- Datum: the end face of a crank's boss, on the pin's axis; "in" is into the boss.
- The rod's eye turns on this piece, which also keeps the eye from sliding off. It goes in after the rod, through the eye.
- Eye: 3.4 mm wide, 4.4 mm bore, 6.4 mm across. The crank wobbles, so the eye needs about 0.5 mm free on each side.
- Boss socket: 3.2 mm wide and 2.8 mm high, its floor 1.6 mm below the axis, 11.65 mm deep. Behind it is a window 4.2 mm wide and 2.15 mm long, open below.
- Load: 3 N across the axis at the eye, reversing each turn, up to 120 turns a minute, dry.
- Outward of the eye only the rod's shank limits it: the shank is 5 mm wide and starts 5 mm from the pin's axis, and this piece turns past it.
- Pushed in by hand without glue; tweezers may release it. Quantity: 200 a year.

Because it passes through the eye, one end must be slim and the other must retain. I make one PLA print of three lengths: a tenon, a 4 mm pin and an outer boss 8.2 mm across. The pin is 4.4 mm long, which gives the eye its 0.5 mm on each side. The boss's corners reach 4.4 mm from the axis, so they turn 0.6 mm clear of the rod's shank.

A flat 1.6 mm below the axis runs the whole length. The piece prints lying on it, so the layers run along the pin.

The tenon is 3.0 by 2.6 mm, 0.2 mm smaller than the socket each way. Two side pads and one on top crush to take up that play. They sit 2 mm in from the mouth, where the tenon is solid and the bending is greatest.

Further in, a 10 mm slit makes two prongs with barbs. Each prong is 0.9 mm thick and closes 0.4 mm over about 8.4 mm, a strain of 1.5 × 0.9 × 0.4 / 8.4², or 0.8%, within the layers. The barbs spread in the window.

CAD program (FreeCAD, mm):

```python
"""Crankpin. Outer boss and pin, along +X from the face of the inner boss."""

import math

import FreeCAD as App
import Part
from FreeCAD import Vector

SNUG = 0.1
PRESS = 0.04  # interference, on the crush pads only; the barbs back up the press fit
PAD_SIDE, PAD_HIGH, PAD_RAMP = 0.4, 0.3, 1.3  # every socket has play, and small pads that crush take it up
PAD_IN = 2  # from the ends of a fit to its pads
CRANKPIN_R, CRANKPIN_FLAT = 2, 1.6
BOSS_R = 3.5
THROW_BOSS_R, END_BOSS_LONG = 4.1, 10.5
BOSS_EDGE = 0.5
KEY_SIDE, KEY_TOP = 0.4, 0.8  # flats that carry the torque
CRANKPIN_TENON = 13.5
CRANKPIN_PRONG = 10
BARB_LONG, BARB_LAND, BARB_TAPER = 1.6, 0.7, 0.6
SLIT_SHARE, SLIT_FLARE, FLARE_LONG = 0.6, 0.2, 3  # the flare keeps the prongs' tips apart while they bend
EYE_GAP = 4.4  # between the bosses, with room for the crank's wobble


def d_section(radius, flat):
    """A circle with a flat below."""
    half = math.sqrt(radius**2 - flat**2)
    right, left = Vector(0, half, -flat), Vector(0, -half, -flat)
    arc = Part.Arc(right, Vector(0, 0, radius), left)
    return Part.Face(Part.Wire([arc.toShape(), Part.LineSegment(left, right).toShape()]))


def u_section(radius, flat):
    """Half round above, square below."""
    right, left = Vector(0, radius, 0), Vector(0, -radius, 0)
    arc = Part.Arc(right, Vector(0, 0, radius), left)
    square = Part.makePolygon([left, Vector(0, -radius, -flat), Vector(0, radius, -flat), right])
    return Part.Face(Part.Wire([arc.toShape()] + square.Edges))


def key_section(radius, flat, play=0):
    """A socket with four flats; with play, its tenon, which lies on the socket's floor."""
    circle = Part.Circle(Vector(0, 0, -play), Vector(1, 0, 0), radius - play)
    side, top = radius - KEY_SIDE - play, radius - KEY_TOP - 2 * play
    flats = Part.makePolygon([
        Vector(0, -side, -flat),
        Vector(0, side, -flat),
        Vector(0, side, top),
        Vector(0, -side, top),
        Vector(0, -side, -flat),
    ])
    return Part.Face(Part.Wire([circle.toShape()])).common(Part.Face(flats)).Faces[0]


def extrude_x(section, start, end):
    """A length of that section, along X."""
    return section.translated(Vector(start, 0, 0)).extrude(Vector(end - start, 0, 0))


def slit_end(radius, x, length):
    """The gap that cuts the end of a shaft into two prongs."""
    half = SLIT_SHARE * radius / 2
    z = -BOSS_R
    root = x + length - half
    low, high = Vector(root, -half, z), Vector(root, half, z)
    arc = Part.Arc(low, Vector(x + length, 0, z), high)
    sides = Part.makePolygon([
        high,
        Vector(x + FLARE_LONG, half, z),
        Vector(x, half + SLIT_FLARE, z),
        Vector(x - FLARE_LONG, half, z),
        Vector(x - FLARE_LONG, -half, z),
        Vector(x, -half - SLIT_FLARE, z),
        Vector(x + FLARE_LONG, -half, z),
        low,
    ])
    gap = Part.Face(Part.Wire([arc.toShape()] + sides.Edges))
    return gap.extrude(Vector(0, 0, 2 * BOSS_R))


def crush_pad(at, toward, into):
    """A pad. Its ramp points toward the mate as that comes in, and its crest stands into the mate's face at that point."""
    half, root = PAD_SIDE / 2, PRESS - PAD_HIGH
    across = toward.cross(into)
    profile = [(-half - PAD_HIGH, root), (half + PAD_RAMP, root), (half, PRESS), (-half, PRESS)]
    points = [at + toward * u + into * v - across * half for u, v in profile]
    pad = Part.Face(Part.makePolygon(points + points[:1]))
    return pad.extrude(across * PAD_SIDE)


def key_pads(radius, *stations):
    """Pads on a keyed tenon: a pair on its sides at each station, and one on top that presses it on the socket's floor."""
    toward = Vector(-1, 0, 0)
    pads = []
    for x in stations:
        for side in (-1, 1):
            pads.append(crush_pad(Vector(x, side * (radius - KEY_SIDE), 0), toward, Vector(0, side, 0)))
    pads.append(crush_pad(Vector(sum(stations) / len(stations), 0, radius - KEY_TOP), toward, Vector(0, 0, 1)))
    return pads


barb_x = BARB_LONG - CRANKPIN_TENON
barb_profile = Part.Face(Part.makePolygon([
    Vector(barb_x, 0, 0),
    Vector(barb_x, 0, CRANKPIN_R),
    Vector(barb_x - BARB_LAND, 0, CRANKPIN_R),
    Vector(-CRANKPIN_TENON, 0, CRANKPIN_R - BARB_TAPER),
    Vector(-CRANKPIN_TENON, 0, 0),
    Vector(barb_x, 0, 0),
]))
barb = barb_profile.revolve(Vector(0, 0, 0), Vector(1, 0, 0), 360)
barb = barb.common(Part.makeBox(
    BARB_LONG + 2,
    4 * CRANKPIN_R,
    CRANKPIN_FLAT + CRANKPIN_R - KEY_TOP - 2 * SNUG,
    Vector(-CRANKPIN_TENON - 1, -2 * CRANKPIN_R, -CRANKPIN_FLAT),
))

tenon = extrude_x(key_section(CRANKPIN_R, CRANKPIN_FLAT, play=SNUG), barb_x, 0)
pads = key_pads(CRANKPIN_R, -PAD_IN)
journal = extrude_x(d_section(CRANKPIN_R, CRANKPIN_FLAT), 0, EYE_GAP)

boss_end = EYE_GAP + END_BOSS_LONG
boss = extrude_x(u_section(THROW_BOSS_R, CRANKPIN_FLAT), EYE_GAP, boss_end)
boss = boss.makeChamfer(BOSS_EDGE, [e for e in boss.Edges if e.CenterOfMass.x > boss_end - 0.01])

pin = tenon.multiFuse([barb, journal, boss] + pads).removeSplitter()
pin = pin.cut(slit_end(CRANKPIN_R, -CRANKPIN_TENON, CRANKPIN_PRONG)).removeSplitter()

result = pin
Part.show(result)
```
